Design the hand-turned knob of a lockable outdoor isolator: 90° anticlockwise from ON (up) to OFF (left), with up to 6 N·m on it. Zero is the lock plate's face, on the turning axis. Around the knob stands a collar, 29 mm inside radius and 13 mm high, with three arched windows 10.5 mm high at 30°, 150° and 270° from the right-hand axis. In OFF, padlock shackles of 5 to 8 mm must pass through them and block the knob. The plate has a stop track, 14.5 to 20.5 mm in radius and 2.9 mm deep, from 200° to 340°. The coupler offers a 12 × 8.5 mm block, its 12 mm side level in ON, 7.5 mm high from +0.5 mm, then a 5.5 mm stem to +23.1 mm for a 2.2 mm screw. A position mark printed on the plate, 19 mm from the axis, must show. Keep within 40 mm of height. Volume: 50,000 a year.

Polycarbonate takes a hard hand in the cold and moulds in signal red. The body is a dish inside the collar, with a ring that passes 0.3 mm above the collar's edge. Its wall has three windows at −60°, 60° and 180°, so a quarter turn brings them behind the collar's; in ON they are 30° off and solid wall faces each opening.

A lug 50° long, at 15 to 20 mm radius, runs in the track and stops both ways. At 17.5 mm, 6 N·m puts 343 N on a face of 5 × 2.4 mm, or 29 MPa.

The grip stands 28.5 mm high and runs from the ring's edge to a point just past the axis. It ends there so that an 8 × 7 mm window in the floor stays in view. It is cored from behind to keep the walls thin. A 12.2 × 8.7 mm socket takes the coupler.

The model, in build123d:

```python
"""Handle, drawn in ON with y up; z = 0 is its floor's underside, 0.5 mm in front of the lock plate's face."""

from build123d import *

DRAFT, SHUT_OFF, PLAY, THIN = 0.5, 3, 0.2, 2  # of the mouldings: draft, lean of windows, running play, inner wall
CUT = Mode.SUBTRACT
PLATE_W = 66
PLATE_H = 6
COLLAR_R = 31.4
SKIN = 2.4
LOCK_W, LOCK_TOP, LOCK_ANGLE, THROW = 10, 16.5, 30, 90
HANDLE_GAP, RING_R, RING_Z, RING_TOP, RING_EDGE, DISH_R, FLOOR_R = 0.5, 32, 12.8, 20, 1.5, 26.3, 24.5
GRIP_H, GRIP_DRAFT, GRIP_R = 28.5, 5, 1
GRIP_TIP, GRIP_SHOULDER, GRIP_WAIST, GRIP_TAIL = (1.5, 11), (5.9, 5.3), (4.7, -4), (3.7, -33)
TAIL_CORE, POINTER_CORE = [(3.9, -30), (4.7, -6.5)], ([(4.6, 6.5), (1, 11)], [(2.6, 6.8), (0.7, 9.2)])
HUB, HUB_H, FLAG, FLAG_Y, SINK_D, SINK_Z = (21, 11, 1), 9.5, (8, 7, 2.5), 19, 6, 25
LUG_RS, LUG_ANGLE, LUG_HALF = (15, 20), 225, 25
DRIVE = (12, 8.5)
DRIVE_H = 7.5
HANDLE_HOLE = 2.5


def level(z):
    return Plane.XY.offset(z)


def drafted(amount, angle=DRAFT, mode=Mode.ADD, axis=Axis.Z):
    """Extrudes the last sketch with draft: it narrows away from the sketch."""
    prisms = extrude(amount=amount, dir=axis.direction, mode=Mode.PRIVATE).solids()
    root = Plane(prisms[0].faces().sort_by(axis, reverse=amount < 0)[0])
    add([prism.draft(prism.faces().filter_by(axis, reverse=True), root, -angle) for prism in prisms], mode=mode)


def sector(radii, start, end):
    with BuildSketch() as s:
        with BuildLine():
            inner, outer = [CenterArc((0, 0), r, start, end - start) for r in radii]
            Line(inner @ 0, outer @ 0)
            Line(inner @ 1, outer @ 1)
        make_face()
    return s.sketch


def symmetric(half):
    """An outline from its right half, listed upward."""
    return [*half, *[(-x, y) for x, y in reversed(half) if x]]


def lock_windows(radii, top, angle):
    """Three arches for padlock shackles, open to the back."""
    with BuildPart() as arch:
        with BuildSketch(Plane.YZ) as s:
            Trapezoid(LOCK_W + 1, top, 90 - SHUT_OFF, align=(Align.CENTER, Align.MIN))
            fillet(s.vertices().group_by(Axis.Y)[-1], LOCK_W / 2 - 0.5)
        extrude(amount=PLATE_W)
        with BuildSketch():
            add(sector(radii, -45, 45))
        drafted(top + 1, SHUT_OFF, Mode.INTERSECT)
    with BuildPart() as p, PolarLocations(0, 3, angle):
        add(arch.part)
    return p.part


def handle_windows():
    """They meet the collar's windows in OFF."""
    return lock_windows((FLOOR_R - THIN, COLLAR_R - SKIN), LOCK_TOP - PLATE_H - HANDLE_GAP, LOCK_ANGLE - THROW)


groove = RING_TOP - SKIN
with BuildPart() as grip:
    with BuildSketch(level(GRIP_H)) as s:
        with BuildLine():
            Polyline((0, GRIP_TIP[1]), GRIP_TIP, GRIP_SHOULDER)
            flank = Polyline((0, GRIP_TAIL[1]), GRIP_TAIL, GRIP_WAIST)
            TangentArc(GRIP_WAIST, GRIP_SHOULDER, tangent=flank % 1)
            mirror(about=Plane.YZ)
        make_face()
    drafted(-GRIP_H, -GRIP_DRAFT)
    with BuildSketch(Plane.XZ):  # it ends in the dish's wall and on the ring
        Polygon((0, 1), (FLOOR_R + 1, 1), (DISH_R + 1, groove + 0.5), (RING_R - 0.2, groove + 0.5), (RING_R - 0.4, GRIP_H), (0, GRIP_H), align=None)
    revolve(axis=Axis.Z, mode=Mode.INTERSECT)
    fillet(grip.edges().group_by(Axis.Z)[-1] + [e for e in grip.edges() if e.center().Y > 0 and e.length > RING_TOP], GRIP_R)
with BuildPart() as core:  # coring of the grip; a web carries the dish's wall across it
    with BuildSketch():
        Polygon(symmetric(TAIL_CORE), align=None)
    drafted(GRIP_H - SKIN, GRIP_DRAFT)
    with BuildSketch(level(GRIP_H)), Locations((0, -FLOOR_R)):
        Rectangle(RING_R, THIN)
    drafted(-GRIP_H, mode=CUT)
with BuildPart() as p:
    with BuildSketch(Plane.XZ) as s:
        Polygon((0, 0), (FLOOR_R + THIN, 0), (DISH_R + THIN, groove), (RING_R - THIN, groove), (RING_R - THIN + 0.2, RING_Z), (RING_R, RING_Z),
                (RING_R - 0.1, RING_TOP), (DISH_R, RING_TOP), (FLOOR_R, THIN), (0, THIN), align=None)
        rows = s.vertices().group_by(Axis.Y)
        fillet(rows[-1] + rows[1].sort_by(Axis.X)[-1:], RING_EDGE)
    revolve(axis=Axis.Z)
    add(grip.part)
    with BuildSketch():
        RectangleRounded(*HUB)
    drafted(HUB_H, 1)
    add(core.part, mode=CUT)
    for z, half in zip((0, GRIP_H - SKIN), POINTER_CORE):
        with BuildSketch(level(z)):
            Polygon(symmetric(half), align=None)
    loft(mode=CUT)
    with BuildSketch():  # socket for the coupler
        Rectangle(*(side + PLAY for side in DRIVE))
    drafted(DRIVE_H + 0.5, mode=CUT)
    with BuildSketch(level(DRIVE_H)):
        RectangleRounded(DRIVE[1] + 0.5, DRIVE[1], 1)
    drafted(SINK_Z - SKIN - DRIVE_H, 3, CUT)
    with BuildSketch(level(SINK_Z)):
        Circle(SINK_D / 2)
    drafted(GRIP_H, -DRAFT, CUT)
    Hole(HANDLE_HOLE / 2)
    with BuildSketch(), Locations((0, FLAG_Y)):  # shows the position
        RectangleRounded(*FLAG)
    extrude(amount=SKIN, mode=CUT)
    with BuildSketch():
        add(sector(LUG_RS, LUG_ANGLE - LUG_HALF, LUG_ANGLE + LUG_HALF))
    extrude(amount=-HANDLE_GAP - SKIN)
    add(handle_windows(), mode=CUT)

result = p.part
```
